Two 6805 ball bearings (25 × 37 × 7 mm) carry the turning neck of a robot, and this part keeps their inner rings as far apart as the seats of their outer rings in the housing, which is 38 mm from face to face. The shaft through it is 24.6 mm in diameter over most of that length and 25.01 mm at its ends; the inner rings are 28.8 mm outside and the outer rings begin at 29.3 mm. It turns with the shaft and takes the force of pressing on the second ring, under 1 kN. We need 60 a year.

The length is what counts. If it were shorter than the housing's 38 mm by more than the bearings' own end play, the balls would be loaded sideways as soon as the second ring was pressed home. If it were longer, an outer ring, which slips in, would only stand that much off its shoulder in the housing. So this is a plain sleeve, turned from aluminium tube and parted off, with both ends square.

The bore is 25.2 mm. It slides over the 25.01 mm ends of the shaft with 0.19 mm of play, because centring is the bearings' job.

The outside is 28 mm. It bears on the inner rings only, and stays 0.65 mm a side away from the outer rings, which stand still.

That leaves a wall of 1.4 mm and an end area of 117 mm². At 1 kN the sleeve sees 8.5 MPa, so aluminium is ample and there is no need for steel.

The model, in build123d:

```python
"""Bearing spacer."""

from build123d import *

HOUSING_H = 71
GEAR_ROOM = (44, 19)
BEARING = (25, 37, 7)  # 6805; the inner rings are pressed on, with a spacer between them, and the outer rings slip in
BEARING_SPACER = (28, 25.2)
SPACER_L = HOUSING_H - GEAR_ROOM[1] - 2 * BEARING[2]
d = BEARING_SPACER[0]
t = SPACER_L
bore = BEARING_SPACER[1]

with BuildPart() as washer:
    with BuildSketch():
        Circle(d / 2)
        if bore:
            Circle(bore / 2, mode=Mode.SUBTRACT)
    extrude(amount=t)

result = washer.part
```
